Datum: centre of the heat sink, at the frame plate's underside; y aft, z up.

- Job: a tray under a camera drone that holds its computer and closes the frame.
- M3 nuts in the plate at (±30, -49) and (±30, 67).
- Computer, 48 x 56, 6 W, lies inside at the origin. Its 29 x 35 thermal pad must touch a 50 x 60 heat sink, 15 tall, outside, below. Two M3 screws at (20.7, 24) and (-20.7, -24) join them.
- Flow sensor, 28 x 20, at (0, 54), looks down through two 8 mm lenses, 11 apart.
- A 6 mm rod crosses at y -27, z -25, and stays when the tray comes off downward.
- Three leads up to 1.8 leave forward, just under the plate.
- Room: leg brackets from x ±45; a camera arm sweeps below z -49 ahead of y -44, and below z -75 aft of that.
- Load: 80 g of equipment, 3 g landings. 3,000 a year.

80 g at 3 g is 2.4 N, so a 1.6 mm PC-ABS shell is plenty, and its shape suits moulding. It is 82 wide, 142 long and 44 deep, which leaves 4 mm to the leg brackets and about 5 to the sweeping arm.

The rod and the leads both have to let go when the tray drops, so each gets a notch that is open at the top. The rod's has 0.8 mm a side and 1 mm below. Its sides lean 3.5 degrees, so that the mould's halves can shut on each other.

Heat leaves in two ways. A 30 x 36 window lets the pad reach the heat sink directly, because plastic between them would insulate. Six slots ahead of the computer, with the rod's notches, let air through.

Bosses run from the floor up to the plate. The screws sit deep in them in wells, with 3 mm under the heads, so they stay short.

The part in build123d (millimetres):

```python
"""Belly, in the aircraft's coordinates: the brief's datum lies at (0, -32, 209.79), and y points aft and z up as there."""

import math
from build123d import *

X, Y, Z = Vector(1, 0, 0), Vector(0, 1, 0), Vector(0, 0, 1)
CUT = Mode.SUBTRACT
SIDES = (1, -1)
M3_CLEAR = 3.4
SHEET, WALL = 1.21, 1.6
CORNER_R, ROOT_R = 0.8, 0.4  # inside corners of the mouldings, and the roots of their bosses
SHUT_OFF = math.tan(math.radians(3.5))  # the lean of an opening's edge, where a mould's halves shut on each other
ARM_Z = 230
CLAMP_H = 19
FLOOR_TOP = ARM_Z - CLAMP_H
FLOOR_UNDER = FLOOR_TOP - SHEET
BELLY_SCREWS = [(s * 30, y) for y in (-81, 35) for s in SIDES]
SCREW_SEAT = 3
BELLY_Y, BELLY_SIZE, BELLY_Z = -23, (82, 142), 166
SINK_Y = -32
SINK_SCREWS = [(s * 20.7, s * 24) for s in SIDES]
FLOW_Y = 22
BELLY_NOTCH = (30, 8)
LEG_Y = -59
LEG_LEAN = 22
KNOB_DOWN = 27
TIE_D = 6
TIE_Z = FLOOR_UNDER - KNOB_DOWN * math.cos(math.radians(LEG_LEAN))


def both(half):
    """A closed outline from its right half, given from the front to the back."""
    return list(half) + [(-x, y) for x, y in reversed(half)]


def outline(points, r=0.0, plane=Plane.XY):
    shape = Face(Wire.make_polygon([(*p, 0) for p in points]))
    if shape.normal_at().Z < 0:
        shape = Face(Wire.make_polygon([(*p, 0) for p in reversed(points)]))
    return plane * (shape.fillet_2d(r, shape.vertices()) if r else shape)


def pad(w, h, r=0.0, at=(0, 0), plane=Plane.XY):
    """A rectangle with round corners."""
    return outline([(at[0] + a * w / 2, at[1] + b * h / 2) for a, b in ((-1, -1), (1, -1), (1, 1), (-1, 1))], r, plane)


def level(z):
    return Plane.XY.offset(z)


def front(y):
    """The plane at y, seen from the nose: x to the right, z up, normal -y."""
    return Plane.XZ.offset(-y)


def side(x):
    """The plane at x: y to the right, z up, normal +x."""
    return Plane.YZ.offset(x)


def rod(at, way, d, length, draft=0.0):
    """A round boss, pin or hole from a point along a direction, narrowing by its draft."""
    plane, end = Plane(origin=at, z_dir=way), d / 2 - length * math.tan(math.radians(draft))
    return Solid.make_cone(d / 2, end, length, plane) if draft else Solid.make_cylinder(d / 2, length, plane)


def root_round(at, way, d):
    """The round at the root of a boss of diameter d, which rises from a floor along way."""
    r, bulge = d / 2 - 0.02, ROOT_R * (1 - math.sqrt(0.5))
    with BuildPart() as collar:
        with BuildSketch(Plane.XZ):
            with BuildLine():
                ThreePointArc((r + ROOT_R, 0), (r + bulge, bulge), (r, ROOT_R))
                Polyline((r, ROOT_R), (0, ROOT_R), (0, -ROOT_R), (r + ROOT_R, -ROOT_R), (r + ROOT_R, 0))
            make_face()
        revolve(axis=Axis.Z)
    return aimed(at, way) * collar.part


def bevel_edges(part, end):
    """The two rings of edges round the bevel at a drafted box's top (end -1) or bottom (end 0)."""
    levels = part.edges().filter_by(lambda edge: edge.bounding_box().size.Z < 0.01).group_by(Axis.Z, tol_digits=2)
    return levels[end] + levels[-2 if end else 1]


def aimed(at, way, x=None):
    """The place of a piece whose z points along way."""
    return Location(Plane(origin=at, z_dir=way, x_dir=x) if x else Plane(origin=at, z_dir=way))


def screw_wells(points, more=0.0):
    """The wells, open below, in which the belly's screws sit."""
    return [rod((x, y, FLOOR_UNDER - SCREW_SEAT + more), -Z, 6.2 + 2 * more, 50, -0.6) for x, y in points]


def belly_skin(wall=0.0):
    with BuildPart() as skin:
        extrude(-pad(BELLY_SIZE[0] - 2 * wall, BELLY_SIZE[1] - 2 * wall, 10 - wall, (0, BELLY_Y), level(FLOOR_UNDER)), FLOOR_UNDER - BELLY_Z - wall, taper=2.5)
        chamfer(skin.faces().sort_by(Axis.Z)[0].edges(), 3 - wall / 2)
        if wall:
            fillet(bevel_edges(skin.part, 0), CORNER_R)
    return skin.part


def tie_notch(more=0.0):
    """Lets the belly off past the legs' tie, and its warm air out."""
    half, sill = TIE_D / 2 + 0.8 + more, TIE_Z - TIE_D / 2 - 1 - more
    return Solid.extrude(outline([(LEG_Y + x, z) for x, z in both([(half, sill), (half + (FLOOR_UNDER - sill) * SHUT_OFF, FLOOR_UNDER + 1)])], 1, side(-70)), X * 140)


def lead_notch(more=0.0):
    """Lets the gimbal's three leads out; open above."""
    half, sill = BELLY_NOTCH[0] / 2 + more, FLOOR_UNDER - BELLY_NOTCH[1] - more
    return Solid.extrude(outline(both([(half, sill), (half + 0.5, FLOOR_UNDER + 1)]), 1, front(BELLY_Y - BELLY_SIZE[1] / 2 + 5)), -Y * 30)


with BuildPart() as belly:
    add(belly_skin())
    add([belly_skin(WALL), tie_notch(), lead_notch()], mode=CUT)
    add([rod((x, y, FLOOR_UNDER), -Z, 9, FLOOR_UNDER - BELLY_Z - 1, -0.6) for x, y in BELLY_SCREWS])
    add([root_round((x, y, BELLY_Z + WALL), Z, 9.85) for x, y in BELLY_SCREWS])
    add(screw_wells(BELLY_SCREWS) + [rod((x, y, FLOOR_UNDER), -Z, M3_CLEAR, 4) for x, y in BELLY_SCREWS], mode=CUT)
    with BuildSketch(level(BELLY_Z)):
        add([pad(30, 36, 2, (0, SINK_Y)), pad(22, 14, 3, (0, FLOW_Y))])
        with Locations([(x, SINK_Y + y) for x, y in SINK_SCREWS]):
            Circle(M3_CLEAR / 2)
        with Locations([(x, -75) for x in range(-15, 16, 6)]):
            SlotOverall(18, 2.5, rotation=90)
    extrude(amount=WALL, mode=CUT)

result = belly.part
```
